We are looking for the hub of a spindle that turns at 2,778 rpm round a fixed 25 mm shaft. The datum is the face on which the nose sits; distances run backward.

- Nose: centring bore 44 mm, 5.5 mm deep, and six M4 screws on a 58 mm circle, which pass on into the belt wheel.
- Shaft seal: 40 mm outside, from −5 to 2 mm.
- Bearings 25 × 37 × 7: from 6 and from 49 mm.
- Belt wheel: bore 49 mm, from 2.5 to 11 mm. It must stay on while the nose is off.
- Fixed plate: bore 50.5 mm, from 12 to 22 mm. A 5 mm pin comes through it at 17 mm to hold the spindle.
- Slip ring: bore 42 mm, from 31 to 56 mm.

Nose and nozzle weigh 0.6 kg, centred about 76 mm ahead of the datum, and see 19.8 m/s². The arc's 0.65 A returns through the hub. It may run 50 K warm. We build 300 a year.

One piece holds both bearings, so their seats can be ground in one holding and share one axis. The nose's 0.6 × 19.8 = 12 N acts 86 mm ahead of the front bearing. With 43 mm between the bearings the rear one carries 12 × 86 / 43 = 24 N, which is little.

The hub is turned from stainless 304. It is passivated but not plated or painted, as current must pass through it.

The belt's pull stands still while the outer rings turn, so loose rings would creep. Their seats are 36.98 mm. At 50 K the steel grows away from the rings by 37 × 5 × 10⁻⁶ × 50 = 0.009 mm. The press fit alone doesn't always cover that: an N6 seat may measure 36.988 mm and a ring 36.989 mm, and their grip of 0.001 mm then turns into 0.008 mm of play. Both outer rings are therefore set in the hub with retaining compound, which fills that play and keeps them from creeping. It cures slowly on passivated stainless, so the seats get an activator first. The compound goes on the seats only, in a thin film, to keep it out of the balls. To change a bearing, the hub is stripped and heated until the compound softens.

A flange 2.5 mm thick lies between nose and belt wheel. Two countersunk M3 holes hold the wheel while the nose is off. Behind the flange the outside steps from 49 to 42 mm, so the hub passes the fixed plate from the front and the slip ring finds a shoulder. Two blind 5.1 mm holes take the pin.

The model, in CadQuery:

```python
"""Rotor sleeve."""

import cadquery as cq

SIDES = (-1, 1)
CLEAR = {3: 3.4, 4: 4.5, 5: 5.5}  # clearance holes
POINT = 0.3  # the height of a drill's point, as a part of its diameter
LID_SINK = 6.72
FRONT_T = 16
SUPPORT_T = 10
NOSE_FLANGE_D = 68
NOSE_FLANGE_T = 8
NOSE_PROUD = 4
NOSE_PCD = 58
NOSE_SCREWS = 6
PILOT_D = 44
PILOT_L = 5
NOSE_SEAT_Z = NOSE_FLANGE_T - NOSE_PROUD
EDGE = 0.3
SLIP = 0.04
BEARING, FRONT_BEARING_Z = (25, 37, 7), 10  # two 6805, in one sleeve and on one journal
ROTOR_SEAL = (25, 40, 7)  # DIN 3760 sizes: shaft h11, seat H8
SLEEVE_END_Z, SLEEVE_FLANGE_T, RING_SEAT_D, SLEEVE_TAIL_D, SLEEVE_BORE = 60, 2.5, 49, 42, 34
REAR_BEARING_Z = SLEEVE_END_Z - BEARING[2]
RING_SCREW_R, RING_SCREW_SINK = 28.5, 0.2
LOCK_HOLE, LOCK_DEPTH, LOCK_Z = 5.1, 4.5, FRONT_T + SUPPORT_T / 2  # a 5 pin through the support plate holds the spindle while the nozzle is changed
SLIP_RING_Z = 35


def cylinder(d, bottom, top):
    """A cylinder on the z axis, between two heights."""
    return cq.Workplane("XY", origin=(0, 0, bottom)).circle(d / 2).extrude(top - bottom)


SLEEVE_SHOULDER, SLEEVE_LOCK, SLEEVE_TAIL, SLEEVE_FLOOR, SLEEVE_L = (z - NOSE_SEAT_Z for z in (FRONT_BEARING_Z + BEARING[2], LOCK_Z, SLIP_RING_Z, REAR_BEARING_Z, SLEEVE_END_Z))
SLEEVE_FLANGE_D = NOSE_FLANGE_D - 2
SLEEVE_SEAT = BEARING[1] - 0.02  # N6: the rings that turn under the belt's pull are the tight ones, and a warm sleeve adds to the bearings' play; retaining compound holds the rings then
SEAL_FLOOR = ROTOR_SEAL[2] - PILOT_L
RING_COUNTERSINK = LID_SINK + 2 * RING_SCREW_SINK

# z = 0 is the face that the nose sits on
pilot = cylinder(PILOT_D - SLIP, -PILOT_L, 0).faces("<Z").edges().chamfer(0.5)
flange = cylinder(SLEEVE_FLANGE_D, 0, SLEEVE_FLANGE_T).edges("%CIRCLE").chamfer(EDGE)
ring_seat = cylinder(RING_SEAT_D - SLIP, 0, SLEEVE_TAIL).faces(">Z").edges().chamfer(0.5)
tail = cylinder(SLEEVE_TAIL_D - SLIP, 0, SLEEVE_L).faces(">Z").edges().chamfer(0.5)
sleeve = flange.union(ring_seat).union(tail).union(pilot)

# the bore, with the seats of the seal and the two bearings
sleeve = (
    sleeve.cut(cylinder(SLEEVE_BORE, -PILOT_L, SLEEVE_L))
    .cut(cylinder(SLEEVE_SEAT, -PILOT_L, SLEEVE_SHOULDER))
    .cut(cylinder(ROTOR_SEAL[1], -PILOT_L, SEAL_FLOOR))
    .cut(cylinder(SLEEVE_SEAT, SLEEVE_FLOOR, SLEEVE_L))
)
sleeve = sleeve.faces("<Z").edges(cq.selectors.RadiusNthSelector(0)).chamfer(0.5)
sleeve = sleeve.faces(">Z").edges(cq.selectors.RadiusNthSelector(0)).chamfer(EDGE)
sleeve = (
    sleeve.edges("%CIRCLE")
    .filter(lambda e: abs(e.Center().z - SEAL_FLOOR) < 0.01 and abs(e.radius() - SLEEVE_SEAT / 2) < 0.01)
    .chamfer(EDGE)
)

# screw holes in the flange; the ring's screws are sunk in the nose's side
sleeve = (
    sleeve.copyWorkplane(cq.Workplane("XY", origin=(0, 0, SLEEVE_FLANGE_T)))
    .polarArray(NOSE_PCD / 2, 0, 360, NOSE_SCREWS)
    .hole(CLEAR[4], SLEEVE_FLANGE_T)
)
sleeve = (
    sleeve.copyWorkplane(cq.Workplane("YX"))
    .pushPoints([(s * RING_SCREW_R, 0) for s in SIDES])
    .cskHole(CLEAR[3], RING_COUNTERSINK, 90, depth=SLEEVE_FLANGE_T)
)

# blind holes that end in the drill's point
lock_floor = RING_SEAT_D / 2 - LOCK_DEPTH
lock_hole = (
    cq.Workplane("XY", origin=(0, 0, SLEEVE_LOCK))
    .polyline([
        (RING_SEAT_D / 2, 0),
        (RING_SEAT_D / 2, LOCK_HOLE / 2),
        (lock_floor, LOCK_HOLE / 2),
        (lock_floor - POINT * LOCK_HOLE, 0),
    ])
    .close()
    .revolve(360, (0, 0, 0), (1, 0, 0))
)
sleeve = sleeve.cut(lock_hole).cut(lock_hole.mirror("YZ"))

result = sleeve
```
